If the control fails, a robot's turret must be stopped before it overruns its cables. A rib under the turret then strikes this part, which stands in the cast-iron base. Heights count from the mouth of its bore.

- Bore: 40 H7, 90 mm deep, 185 mm from the turret's axis. A set screw from the side grips whatever stands in it.
- The rib's lower edge passes at 68 mm. Another rib passes over the part at 101 mm.
- The striking face stops 18 mm from the bore's axis, against a soft sleeve at least 3 mm thick.
- Push at the drive's peak: 9.2 kN at 82 mm height, without lasting bend.
- Struck at full speed, it may bend, but the iron must survive.
- It is replaced from above, through a window. 200 a year.

The pin has to be the weak link, yet hold the motor's full push. I turn it from C45 and leave it soft, so that it folds rather than snaps.

The free part is 30 mm thick, the most that leaves 3 mm for the sleeve. It starts 5 mm above the bore's mouth, so the lever is 77 mm. The stress is 9,200 × 77 / 2,651 = 267 MPa, below soft C45's yield.

The shank is 40 mm thick and fills the 90 mm bore. Its section is (40/30)³ = 2.4 times as strong, so the bend stays above the iron and the shank can still be drawn. A short cone joins the two diameters.

At 186 mm overall the pin rises 96 mm from the bore. That overlaps the striking rib by 28 mm and clears the other rib by 5 mm. An M8 thread, 16 mm deep in the top, takes a screw to pull the pin out.

The model, in CadQuery:

```python
"""Swing stop pin. It stands on z = 0, the floor of its bore; the bore's mouth is at z = 90."""

import math
import cadquery as cq

PITCH = 1.25
POINT = 140  # drill point
SLIP = 0.03  # pilot's clearance, off the spigot

# a thicker shank stands in the casting's bore, so that only the pin bends if it is hit at full speed
d, length, shank, socket = 30, 186, 40, 90
tap_d, tap_depth = 8, 16  # for a screw that draws the pin out

shank_r, r = (shank - SLIP) / 2, d / 2
pin = (
    cq.Workplane("XZ")
    .polyline([
        (0, 0),
        (shank_r, 0),
        (shank_r, socket),
        (r, socket + (shank - d) / 2),
        (r, length),
        (0, length),
    ])
    .close()
    .revolve(360, (0, 0, 0), (0, 1, 0))
    .faces("<Z or >Z")
    .edges()
    .chamfer(1)
)

core_r = (tap_d - PITCH) / 2
core_depth = tap_depth + 3 * PITCH
tapped_hole = (
    cq.Workplane("XZ", origin=(0, 0, length))
    .polyline([
        (0, 0.2),
        (tap_d / 2, 0.2),
        (tap_d / 2, -tap_depth),
        (core_r, -tap_depth),
        (core_r, -core_depth),
        (0, -core_depth - core_r / math.tan(math.radians(POINT / 2))),
    ])
    .close()
    .revolve(360, (0, 0, 0), (0, 1, 0))
)

result = pin.cut(tapped_hole)
```
